This part is the fixed seat, in the nylon socket of a hand prosthesis, on which one removable finger is mounted. Measured from the axis of the seat, the finger's base has a hollow face of R17, two M2.5 screws 5.2 mm apart at +28.5° that end 2.6 mm behind the seat, and a 2.5 mm cross pin at 19.5 mm radius and −28.6°, bare over 5.3 mm between two cheeks; behind the nylon, a tapped plate offers two M2.5 threads 10.2 mm apart at −13.5°, and the socket gives room 20 mm wide, 30 mm high and 4 mm deep behind the seat. A moment of 33 N m tries to lift the finger's lower end, which pulls the pin outward with about 2 kN; sweat and wash water reach everything, and 400 are needed a year.

The finger must come off with two screws, so the pin end is held by a hook, open on the side away from the screws so that the pin slides in. The hook is 5 mm wide and 1.35 mm thick. Direct pull alone gives 2,000 / (5 × 1.35) = 296 MPa, and I estimate that bending brings it to about 1,140. The 420 stainless now specified, hardened to 46 HRC, yields near 1,300 and is strong enough, but it misses the need to live with sweat. Passivated, it withstands wash water, but salt sweat left in the hook or round the screws can pit it, and while the finger is on, its base covers the hook, which can be neither dried nor seen. The steel must therefore change to Custom 465 stainless in condition H1000, which yields at 1,380 or more and resists salt nearly as well as 304. The seat should still be rinsed after wear, and the hook dried and checked for pits whenever the finger is off.

The plate is 1.3 mm thick, 16.6 mm wide and curved to R17. A 1.3 mm rib behind the finger's screws doubles the thread to 2.6 mm, a little over one diameter. The countersinks for the plate's screws go 1.65 mm deep, more than the plate has, so a second rib adds 1 mm there. Three slots 2 mm wide let the nylon key in. It is milled from both sides, and the slots from the front.

The part in FreeCAD (millimetres):

```python
"""Anchor."""

import math

import FreeCAD as App
import Part
from FreeCAD import Vector

FOOT_PIN = (-8, -10.1)
SEAT, SEAT_R, SEAT_TOP, SEAT_BOTTOM = (-22.2, 3.2), 17, 14, -43  # the curved seat between anchor and base
ANCHOR_T, ANCHOR_W, ANCHOR_CORNER, ANCHOR_UP, ANCHOR_DOWN = 1.3, 8.3, 2, 7, 3
ANCHOR_SLOT = 2  # the frame keys into the slots
ANCHOR_SLOTS = [((12.1, -4.5), (12.1, 4.5)), *(((4.5, z), (0.5, z)) for z in (6.3, -6.3))]
RIB_T, RIB_W, RIB_TOP, RIB_R, HOOK_RIB_T, RIB_HALF = 1.3, 4.8, (2.4, 4.6), 3.2, 1, 6.5
HOOK_W, HOOK_R, HOOK_T, HOOK_LIP = 2.5, 1.3, 1.35, 0.8
ANCHOR_SCREW_ANGLE = -28
ANCHOR_SCREW_Z = 5.1
ANCHOR_SCREW_CONE = 5.5
ANCHOR_SCREW_BORE = 4.9
ANCHOR_SCREW_SUNK = 0.25
BASE_SCREW = 2.5
BASE_SCREW_Z = 2.6
BASE_SCREW_HOLE = 2.7


def polar(centre, radius, angle):
    return centre[0] + radius * math.cos(math.radians(angle)), centre[1] + radius * math.sin(math.radians(angle))


def bearing(a, b):
    return math.degrees(math.atan2(b[1] - a[1], b[0] - a[0]))


def frame_at(origin, angle=0):
    return App.Placement(Vector(*origin, 0), App.Rotation(Vector(0, 0, 1), angle))


SEAT_HALF = (SEAT_TOP - SEAT_BOTTOM) / 2
AT_ANCHOR = frame_at(SEAT, SEAT_TOP - SEAT_HALF)
AT_ANCHOR_SCREWS = frame_at(SEAT, ANCHOR_SCREW_ANGLE) * App.Placement(
    Vector(SEAT_R - ANCHOR_SCREW_SUNK, 0, 0), App.Rotation(Vector(0, 1, 0), 90))
FAR = 60


def line(a, b):
    return Part.LineSegment(Vector(*a, 0), Vector(*b, 0)).toShape()


def arc(a, b, c):
    return Part.Arc(Vector(*a, 0), Vector(*b, 0), Vector(*c, 0)).toShape()


def outline(circles):
    """A face bounded by tangent lines and arcs round the circles."""
    ways = [bearing(a, b) - 90 + math.degrees(math.asin((ra - rb) / math.dist(a, b)))
            for (a, ra), (b, rb) in zip(circles, circles[1:] + circles[:1])]
    edges = []
    for k, (centre, r) in enumerate(circles):
        before, after, (following, next_r) = ways[k - 1], ways[k], circles[(k + 1) % len(circles)]
        turn = (after - before) % 360 if r > 0 else -((before - after) % 360)
        if r:
            edges.append(arc(*(polar(centre, r, before + turn * f) for f in (0, 0.5, 1))))
        edges.append(line(polar(centre, r, after), polar(following, next_r, after)))
    return Part.Face(Part.Wire(edges))


def rounded(corners):
    """A face with the corners (x, y, radius)."""
    circles = []
    for k, (x, y, r) in enumerate(corners):
        way = bearing(corners[k - 1], (x, y))
        turn = (bearing((x, y), corners[(k + 1) % len(corners)]) - way + 180) % 360 - 180
        r = math.copysign(r, turn)
        circles.append((polar((x, y), r / math.cos(math.radians(turn / 2)), way + turn / 2 + 90), r))
    return outline(circles)


def symmetric(corners):
    """A face from one half of it: corners (x, half width, radius) from back to front."""
    return rounded([(x, -w, r) for x, w, r in corners] + corners[::-1])


def extrude_both(face, amount):
    """The face extruded by the amount to each side of the XY plane."""
    return face.translated(Vector(0, 0, -amount)).extrude(Vector(0, 0, 2 * amount))


def anchor_plate(back, front, half_width, rib=True):
    """The anchor's plate between two radii, in the anchor's axes; with or without its upper rib."""
    sides = []
    for r in (back, front):
        top, bottom = polar((0, 0), r, SEAT_HALF), polar((0, 0), r, -SEAT_HALF)
        head = polar(top, ANCHOR_UP, SEAT_HALF + 90)
        foot = polar(bottom, ANCHOR_DOWN, -SEAT_HALF - 90)
        sides.append((foot, bottom, (r, 0), top, head))
    (foot, bottom, middle, top, head), (foot2, bottom2, middle2, top2, head2) = sides
    face = Part.Face(Part.Wire([
        line(foot, bottom), arc(bottom, middle, top), line(top, head), line(head, head2),
        line(head2, top2), arc(top2, middle2, bottom2), line(bottom2, foot2), line(foot2, foot),
    ]))
    plate = extrude_both(face, half_width)

    at_hook_rib = frame_at((0, 0), ANCHOR_SCREW_ANGLE + SEAT_HALF - SEAT_TOP) * frame_at((back, 0))
    hook_rib = rounded([(-HOOK_RIB_T, -RIB_HALF, 0), (0.5, -2, 0), (0.5, 2, 0), (-HOOK_RIB_T, RIB_HALF, 0)])
    plate = plate.fuse(extrude_both(hook_rib, half_width).transformed(at_hook_rib.toMatrix())).removeSplitter()

    if rib:
        at_rib = frame_at((0, 0), SEAT_HALF) * frame_at((back, 0))
        upper_rib = rounded([(-RIB_T, -RIB_HALF, 0), (0.5, -2, 0), (0.5, ANCHOR_UP, 0), (0, ANCHOR_UP, 0),
                             (0, RIB_TOP[1], RIB_R), (-RIB_T, RIB_TOP[0], 1.5)])
        plate = plate.fuse(extrude_both(upper_rib, half_width).transformed(at_rib.toMatrix())).removeSplitter()
        # the inner corner where the two ribs meet
        corner = Vector(*polar((0, 0), back - RIB_T, SEAT_HALF + (ANCHOR_SCREW_ANGLE - SEAT_TOP) / 2), 0)
        edge = min(plate.Edges, key=lambda e: e.CenterOfMass.distanceToPoint(corner))
        plate = plate.makeFillet(RIB_R, [edge])
    return plate


def anchor_face():
    """The anchor from the front."""
    low = polar(polar((0, 0), SEAT_R, -SEAT_HALF), ANCHOR_DOWN, -SEAT_HALF - 90)[1]
    high = polar(polar((0, 0), SEAT_R, SEAT_HALF), ANCHOR_UP, SEAT_HALF + 90)[1]
    return symmetric([(low, ANCHOR_W, ANCHOR_CORNER), (high, ANCHOR_W, ANCHOR_CORNER)])


def anchor_slots(width):
    return [outline([(a, width / 2), (b, width / 2)]) for a, b in ANCHOR_SLOTS]


def hook_outline():
    lip, root = polar(FOOT_PIN, HOOK_LIP, SEAT_BOTTOM - 90), polar(SEAT, SEAT_R - 0.05, -12)
    heel = polar(polar(SEAT, SEAT_R - 0.1, SEAT_BOTTOM), 2.6, SEAT_BOTTOM - 90)
    return outline([(polar(lip, HOOK_R + HOOK_T - 0.4, SEAT_BOTTOM), 0.4), (FOOT_PIN, HOOK_R + HOOK_T), (root, 0), (polar(SEAT, SEAT_R - 1, -22), 0),
                    (polar(SEAT, SEAT_R - 1, SEAT_BOTTOM), 0), (heel, 0), (FOOT_PIN, -HOOK_R), (polar(lip, HOOK_R, SEAT_BOTTOM), 0)])


BACKING_HOLES = [(-ANCHOR_SCREW_Z, 0), (ANCHOR_SCREW_Z, 0)]

anchor = anchor_plate(SEAT_R - ANCHOR_T, SEAT_R, ANCHOR_W, rib=False)
anchor = anchor.fuse(anchor_plate(SEAT_R - ANCHOR_T, SEAT_R, RIB_W)).removeSplitter()

# x, y, z of the front view lie along Y, Z, X
front_view = App.Placement(Vector(0, 0, 0), App.Rotation(Vector(1, 1, 1), 120))
front = anchor_face().extrude(Vector(0, 0, FAR))
front = front.cut([slot.extrude(Vector(0, 0, FAR)) for slot in anchor_slots(ANCHOR_SLOT)])
anchor = anchor.common(front.transformed(front_view.toMatrix())).removeSplitter()

hook = extrude_both(hook_outline(), HOOK_W).transformed(AT_ANCHOR.inverse().toMatrix())
anchor = anchor.fuse(hook).removeSplitter()

base_screw_dir = Vector(*polar((0, 0), 1, SEAT_HALF), 0)
for z in (BASE_SCREW_Z, -BASE_SCREW_Z):
    anchor = anchor.cut(Part.makeCylinder(BASE_SCREW / 2, FAR, Vector(0, 0, z), base_screw_dir))

at_screws = AT_ANCHOR.inverse() * AT_ANCHOR_SCREWS * App.Placement(
    Vector(0, 0, (ANCHOR_SCREW_BORE - ANCHOR_SCREW_CONE) / 2), App.Rotation())
down = Vector(0, 0, -1)
sink = (ANCHOR_SCREW_BORE - BASE_SCREW_HOLE) / 2
screw_hole = Part.makeCylinder(BASE_SCREW_HOLE / 2, 4, Vector(0, 0, 0), down).multiFuse([
    Part.makeCone(ANCHOR_SCREW_BORE / 2, BASE_SCREW_HOLE / 2, sink, Vector(0, 0, 0), down),
    Part.makeCylinder(ANCHOR_SCREW_BORE / 2, 4),
])
for hole in BACKING_HOLES:
    anchor = anchor.cut(screw_hole.transformed((at_screws * frame_at(hole)).toMatrix()))

result = anchor.removeSplitter()
Part.show(result)
```
